Inside a mandrel that grips cardboard cores, this part carries a toothed plate and travels 36 mm on 20 degree ramps, forward and outward. Datum: the rear axle, with the jaw drawn in.

It holds two 7.9 mm axles, the second 71.5 mm ahead. Rollers on their ends run in ramp plates whose inner faces are 30.8 mm apart. The toothed plate fastens underneath, 26 mm below the axles, by M4 screws at 8.5, 53.5, 98.5 and 143.5 mm. It is 3 mm thick, and its teeth run from 18 mm behind the rear axle to 167 mm ahead. Between your sides go a 6 mm pull link on the rear axle and a 20 mm diameter tension spring, running forward from the front one.

Fixed 10 mm cross pins pass 9 to 10 mm above the axles, 21.5, 49.5, 145.5 and 163.5 mm ahead. Slide under them. A hanging 200 kg roll presses the jaw inward with about 3 kN and drags it along with 1 kN. Damp, dusty; 60 a year.

A folded channel suits this: a floor for the toothed plate and two walls for the axles, from one piece of 4 mm stainless 304, laser cut and bent. It is 30 mm wide outside, 0.4 mm clear of each ramp plate. The 22 mm inside leaves 1 mm on each side of the spring.

The walls are only 20 mm high, so they pass under the cross pins. Each axle gets a rounded lug, 34 mm above the underside; the rear one drops with the ramp before it reaches the first pin.

The middle of the teeth lies about 75 mm ahead, just past the front axle, and the drag acts 29 mm below the axles. So the front axle takes more than the whole load: (3 × 75 + 1 × 29) / (71.5 × cos 20°) = 3.8 kN. On its two holes of 8 × 4 mm that is about 59 MPa, and 304 yields at about 210 MPa. The rear axle is pressed the other way, with 3.8 - (3 × cos 20° + 1 × sin 20°) = 0.6 kN. The holes are reamed after folding, so both walls line up. They leave the axles 0.1 mm of play.

The channel is 172 mm long, enough to back all four screws. The M4 threads go straight through the floor.

The part in CadQuery (millimetres):

```python
"""Jaw carrier, drawn in. x runs forward and z up; the rear axle lies at x = 96.5, z = -6."""

import cadquery as cq

M4 = 4
BODY_WEB = 20
WEB_END = 283
JAW_PINS = (96.5, 168)
JAW_PIN_Z = -6
JAW_PIN_D = 8
CARRIER_X, CARRIER_Z, CARRIER_W, CARRIER_T, CARRIER_LUG_R = (80, 252), (-32, -12), 30, 4, 8
TOOTH_SCREWS = (105, 150, 195, 240)


def outline(corners, depth):
    """A plate through corners (x, z) or (x, z, radius), depth to each side of the XZ plane."""
    plate = cq.Workplane("XZ").polyline([c[:2] for c in corners]).close().extrude(depth, both=True)
    for x, z, radius in (c for c in corners if len(c) == 3):
        plate = plate.edges("|Y").edges(cq.selectors.NearestToPointSelector((x, 0, z))).fillet(radius)
    return plate


def block(width, back, edge, r):
    """A bar from z = back up to z = edge, with its lower long edges rounded."""
    return (
        cq.Workplane("XY", origin=(0, 0, back))
        .box(WEB_END, width, edge - back, centered=(False, True, False))
        .edges("|X and <Z")
        .fillet(r)
    )


def channel(width, back, edge, t, r):
    """A folded channel: its back lies at z = back, its legs end at z = edge."""
    return block(width, back, edge, r + t).cut(block(width - 2 * t, back + t, edge, r))


def drills(plane, spots, d, depth=1000):
    """Cutters for holes, running both ways from the plane."""
    return cq.Workplane(plane).pushPoints(spots).circle(d / 2).extrude(depth, both=True)


def carrier_side(floor):
    """Low walls that pass under the cross pins, with a lug for each axle."""
    (x0, x1), top, r = CARRIER_X, CARRIER_Z[1], CARRIER_LUG_R
    lugs = [
        corner
        for x in reversed(JAW_PINS)
        for corner in (
            (x + r + 2, top, 3),
            (x + r, JAW_PIN_Z + r, 7),
            (x - r, JAW_PIN_Z + r, 7),
            (x - r - 2, top, 3),
        )
    ]
    return [(x1, floor), (x1, top, 5), *lugs[:-1], (x0, top), (x0, floor)]


carrier = (
    channel(CARRIER_W, CARRIER_Z[0], BODY_WEB, CARRIER_T, CARRIER_T)
    .intersect(outline(carrier_side(CARRIER_Z[0] - 1), CARRIER_W))
    .cut(drills("XZ", [(x, JAW_PIN_Z) for x in JAW_PINS], JAW_PIN_D))
    .cut(drills("XY", [(x, 0) for x in TOOTH_SCREWS], M4))
)

result = carrier
```
